- The sacrificial end stop of a robot's base axis, changed after a crash.
- Datum: the vertical base axis, and the plane on which the bar lies.
- A hardened 20 mm pin circles at 131 mm radius, its lower end 1 mm above that plane. It must be stopped 171.5° either way from the point opposite the bar.
- The fixed base offers a pad from 190 to 276 mm radius, 70 mm wide, its top 10 mm above that plane, with M10 threads at 207 and 258 mm. A slot can be milled in it to suit.
- Inward of the pad the bar passes a notch 48 mm wide. A rotating flange fills everything inside 120 mm radius; the rotor's underside is 33 mm up.
- The drive's peak, 900 N·m, must leave it straight. A crash brings 134 J, which it must absorb.
- 30 a year, plus spares.

The bar must yield, but only in a crash. That calls for a ductile steel with a known yield point: S235, laser-cut from 15 mm plate, cheap enough to throw away.

The stop angle fixes the tip: 131 × sin 8.5° − 10 = 9.4 mm half width. The pin touches about 60 mm inward of the pad, so the drive's peak pushes with 6.9 kN. At the 28 mm wide root that gives 6,900 × 60 / 1,960 = 211 MPa, under the 235 of yield.

In a crash the root bends fully plastic at 235 × 15 × 28² / 4 = 690 N·m, or about 11.5 kN at the pin. Twelve millimetres of travel then take up the 134 J, and the notch leaves room for it. The taper from root to tip spreads the bending along the bar. Two 11 mm holes take the screws, which only hold the bar down. Alone, the inner one would take 6,900 × 128 / 51 = 17 kN sideways at the drive's peak, far more than its friction holds. So a slot 28.4 mm wide and 10 mm deep must be milled through the pad's whole length: the bar lies on its floor, and its walls take the bending.

The part in build123d (millimetres):

```python
"""Stop bar."""

import math
from functools import cache
from build123d import *

LEAN, DROOP = 13, 12  # the lower arm leans back, the forearm points down
ELBOW_ANGLE, WRIST_ANGLE = 90 + LEAN + DROOP, 90 - DROOP  # from stretched
RANGE = {1: (-170, 170), 2: (LEAN - 85, LEAN + 155), 3: (-ELBOW_ANGLE, 170 - ELBOW_ANGLE), 4: (-210, 210), 5: (-130 - WRIST_ANGLE, 130 - WRIST_ANGLE), 6: (-180, 180), 7: (-90, 90), 8: (-360, 360)}
OVERRUN = 1.5  # degrees past the range
STOP_AT = {j: (RANGE[j][0] - OVERRUN, RANGE[j][1] + OVERRUN) for j in (1, 2, 3, 7)}
STOP_PIN = (20, 70)
STOP_PIN_R = 131
STOP_BAR_W = 28
STOP_BAR_T = 15
STOP_BAR_Y = (124, 138, 190, 275)
STOP_BAR_SCREWS = [(0, 207), (0, 258)]
CLEAR = {3: 3.4, 4: 4.5, 5: 5.5, 6: 6.6, 8: 9, 10: 11, 12: 13.5, 16: 17.5}
ADD, CUT = Mode.ADD, Mode.SUBTRACT
UP = Rot(0, 0, 0)


def rod(d, z0, z1, at=UP, spots=((0, 0),), mode=ADD):
    """Cylinders from z0 to z1 along the z axis of at."""
    with Locations(*[at * Pos(x, y, (z0 + z1) / 2) for x, y in spots]):
        Cylinder(d / 2, abs(z1 - z0), mode=mode)


def holes(at, spots, d, depth, above=0.0):
    """Holes into the face at; above clears what stands over that face."""
    rod(d, -depth, above, at, spots, CUT)


def outline(points, at=UP):
    """A sketch through (x, y) or (x, y, corner radius)."""
    with BuildSketch() as sketch:
        Polygon(*[p[:2] for p in points], align=None)
        for x, y, r in (p for p in points if len(p) > 2):
            fillet(sketch.vertices().sort_by_distance((x, y, 0))[0], r)
    face = sketch.sketch.face()
    return at * (face if face.normal_at().Z > 0 else -face)


@cache
def make_stop_bar():
    """In the base's x and y, with its underside at z = 0. It tapers, so that it bends along its length."""
    tip, (y0, y1, root, end) = STOP_PIN_R * math.sin(math.radians(180 - STOP_AT[1][1])) - STOP_PIN[0] / 2, STOP_BAR_Y
    half = [(tip, y0, 2), (tip, y1), (STOP_BAR_W / 2, root), (STOP_BAR_W / 2, end, 2)]
    with BuildPart() as bar:
        extrude(outline(half + [(-p[0], *p[1:]) for p in half[::-1]]), STOP_BAR_T)
        holes(Pos(0, 0, STOP_BAR_T), STOP_BAR_SCREWS, CLEAR[10], STOP_BAR_T)
    return bar.part


result = make_stop_bar()
```
